Close the top and both sides of a helium compressor cabinet for labs, keep fingers off its mains parts and hot pipes, and let out the 4 m³/min of air that cools it. From mid-width, mid-depth and the ground, with x to the right as seen from the rear and y forward, the frame is 307.2 mm wide, 420 mm deep and 50 to 338.8 mm high; it takes M4 screws in each side at y = -135, 0 and 135, z = 58, and at y = ±200, z = 105 and 270, and on top at x = ±93, y = -200 and x = 0, y = 200. Air leaves the cooler at y = -44, an electrical chassis stands at y = 124, and an earth lead reaches the right side at y = -170, z = 312; 300 a year, taken off whenever the gas cleaner is changed.

The frame's end panels already close front and rear, so this can be a plain U: one blank of about 880 × 420 mm, laser-cut, bent twice and powder-coated. It needs no welding and no press tool, which suits 300 a year. In 1.2 mm DC01 it weighs a little over 3 kg, so one person lifts it off for service.

It is 310 mm wide outside and 307.6 inside, which leaves 0.2 mm a side over the frame for the coatings. The seventeen screw holes are 5 mm, so M4 screws still find their threads when the bends are slightly out.

Each side has 48 slots of 50 × 4 mm, from y = -43 to 123. They lie between the cooler's outlet and the chassis, so the warm air can leave directly. All 96 give about 0.019 m², and 0.067 m³/s passes them at 3.5 m/s. At 4 mm they are too narrow for a finger. A 4 mm hole in the right side takes a pressed-in earth stud.

CAD program (CadQuery, mm):

```python
"""Cover."""

import cadquery as cq

WIDTH, DEPTH, HEIGHT = 310, 420, 340
UNDER = 50                                    # room for the castors
THIN, THICK = 1.2, 2                          # the cover's sheet, and the frame's heavier one
COVER_R = 8
LOW_Z, EDGE_Y = 58, 200                       # screw lines along the base and the panels
SIDE_YS, SIDE_ZS = (-135, 0, 135), (105, 270)  # places of the side screws
REAR_SCREW_XS = (-93, 93)
FRONT_TOP_XS = (0,)
VENT, VENT_PITCH, VENT_COUNT, VENT_AT = (50, 4), (58, 11), (3, 16), (40, 190)  # side vents

SIDE_SCREWS = [(y, LOW_Z) for y in SIDE_YS] + [(y, z) for y in (-EDGE_Y, EDGE_Y) for z in SIDE_ZS]
TOP_SCREWS = [(x, -EDGE_Y) for x in REAR_SCREW_XS] + [(x, EDGE_Y) for x in FRONT_TOP_XS]
EARTH = (-170, 312)

top = cq.Workplane("XY", origin=(0, 0, HEIGHT))
side = cq.Workplane("YZ", origin=(WIDTH / 2, 0, 0))

inside = (
    cq.Workplane("XY", origin=(0, 0, UNDER))
    .box(WIDTH - 2 * THIN, DEPTH, HEIGHT - UNDER - THIN, centered=(True, True, False))
    .edges("|Y and >Z")
    .fillet(COVER_R - THIN)
)

cover = (
    cq.Workplane("XY", origin=(0, 0, UNDER))
    .box(WIDTH, DEPTH, HEIGHT - UNDER, centered=(True, True, False))
    .edges("|Y and >Z")
    .fillet(COVER_R)
    .cut(inside)
)

# screw holes, the side ones through both sides
cover = cover.copyWorkplane(top).pushPoints(TOP_SCREWS).hole(5, THICK + 0.5)
cover = cover.copyWorkplane(side).pushPoints(SIDE_SCREWS).hole(5)

# earth stud
cover = cover.copyWorkplane(side).pushPoints([EARTH]).hole(4, THICK + 0.5)

# side vents
cover = (
    cover.copyWorkplane(side)
    .center(*VENT_AT)
    .rarray(*VENT_PITCH, *VENT_COUNT)
    .slot2D(*VENT)
    .cutThruAll()
)

result = cover
```
